- Keeps spray mist out of the electronics under a drone's plastic canopy.
- Datum: body centre, y along the body.
- It lies between a flat roof plate and the canopy's flange. Eight hard stops, 7 mm across and 2 mm high, set the gap. They stand 219 out on the 45 degree lines, 20 to each side.
- Flange edge: 103 from the centre line at mid length, 100 at y = ±107. Beyond that it widens over the arm roots and ends in bows at about y = ±230.
- The canopy is open inside its flange. The flange's underside is a strip 3.5 wide along the waist and 4 at the bows, where the roof plate ends at y = ±229.
- Inside, an electronics deck reaches 88 from the centre line, on posts 15 above the roof plate. On the plate itself, screw heads at x = ±90, y = ±40 reach 92.85 from the centre line.
- The canopy comes off for service. The stops are loose and must not get lost then.
- 120 a year.

The gap is fixed at 2 mm, so I use 3 mm foam. It is closed-cell, so that it doesn't soak up spray, and its self-adhesive underside holds it on the roof plate. It is squeezed by a third, enough to follow a formed flange that isn't quite flat, with little force between the screws.

It is a flat ring, so it is laser-cut from sheet in one piece, and no joint can leak. The outer edge follows the flange. The inner edge runs 94 mm from the centre line. That leaves 6 to 9 mm of foam along the narrow waist and still clears the screw heads on the roof plate by just over 1 mm. The deck is 6 mm away and higher up.

The flange squeezes only the outer 3.5 mm of the foam at the waist; the rest stands free and gives the adhesive its width. At the bows the roof plate ends 1.5 mm short of the flange's edge, so only about 2.5 mm is squeezed there. Mist comes without pressure, so that should do, but the bows are the seal's weakest stretch.

At the arm roots the foam is wider, because the screws and their stops pass through it there. The eight holes are 6.7 mm, 0.3 less than the stops. The foam grips them, and they stay in place while the canopy is off.

The model, in build123d:

```python
"""Canopy seal."""

import math
from functools import cache
from build123d import *

Z = Vector(0, 0, 1)
SIDES = (1, -1)
ARM_ANGLES = (-45, 45, 135, 225)
PLATE_X = 183
SEAL_T = 3
SEAL_W = 6
SEAL_STOP_D = 7
CANOPY_DRAFT = 3
BAY_Y = 107
SKIRT_BAY_X = 177
SKIRT_CORNER = (114, 196)
SKIRT_NOSE = 228
CANOPY_SCREW_R, CANOPY_SCREW_Y, CANOPY_EAR_R = 219, 20, 241
SPINE_ROWS = [(0, 101, 105, 11), (55, 100.5, 102, 11), (107, 98, 93, 11), (160, 89, 76, 11), (197, 79, 53, 11), (226, 70, 28, 11)]


def outline(points, plane=Plane.XY, radius=0):
    with BuildSketch(plane) as sketch:
        with BuildLine():
            Polyline(*points, close=True)
        make_face()
        if radius:
            fillet(sketch.vertices(), radius)
    return sketch.sketch


def both_sides(half):
    return half + [(-x, y) for x, y in reversed(half)]


def polar(r, angle, across=0):
    c, s = math.cos(math.radians(angle)), math.sin(math.radians(angle))
    return r * c - across * s, r * s + across * c


CANOPY_SCREWS = [polar(CANOPY_SCREW_R, angle, s * CANOPY_SCREW_Y) for angle in ARM_ANGLES for s in SIDES]


def skirt_section(z, inset, nose=SKIRT_NOSE):
    x, y = SKIRT_CORNER
    with BuildSketch(Plane.XY.offset(z)) as sketch:
        with BuildLine():
            Polyline((-x, y), (-SKIRT_BAY_X - 4, BAY_Y), (SKIRT_BAY_X + 4, BAY_Y), (x, y))
            ThreePointArc((x, y), (0, nose), (-x, y))
        make_face()
        fillet(sketch.vertices(), 5)
        offset(amount=-inset - z * math.tan(math.radians(CANOPY_DRAFT)))
    return sketch.sketch


@cache
def flange_outline():
    rim = [(half + 2, y) for y, half, *_ in SPINE_ROWS[:3]]
    with BuildSketch() as sketch:
        with BuildLine():
            for s in SIDES:
                ThreePointArc((s * rim[2][0], -BAY_Y), (s * rim[0][0], 0), (s * rim[2][0], BAY_Y))
                Line((-rim[2][0], s * BAY_Y), (rim[2][0], s * BAY_Y))
        make_face()
        ear = [(SKIRT_BAY_X + 1, BAY_Y + 4), (PLATE_X, 146), polar(CANOPY_EAR_R, 45, -18), polar(CANOPY_EAR_R, 45, 22), (SKIRT_CORNER[0] - 4, SKIRT_CORNER[1] + 3)]
        for angle in (0, 180):
            add(skirt_section(0, -2.5), rotation=angle)
            add(outline(both_sides(ear), radius=3), rotation=angle)
        for way in SIDES:  # rounds the inside corners
            offset(amount=way * 10.5)
    return sketch.sketch


with BuildPart() as part:
    with BuildSketch():
        add(flange_outline())
        inner = [(SPINE_ROWS[2][1] - SEAL_W + 2, BAY_Y + SEAL_W), (SKIRT_BAY_X - SEAL_W, BAY_Y + SEAL_W), (SKIRT_CORNER[0] - 3, SKIRT_CORNER[1] - 3), (45, SKIRT_NOSE - 9)]
        add(outline(both_sides([(x, -y) for x, y in reversed(inner)] + inner), radius=3), mode=Mode.SUBTRACT)
        with Locations(CANOPY_SCREWS):
            Circle((SEAL_STOP_D - 0.3) / 2, mode=Mode.SUBTRACT)  # keeps the stops in place while the canopy is off
    extrude(amount=SEAL_T, dir=Z)

result = part.part
```
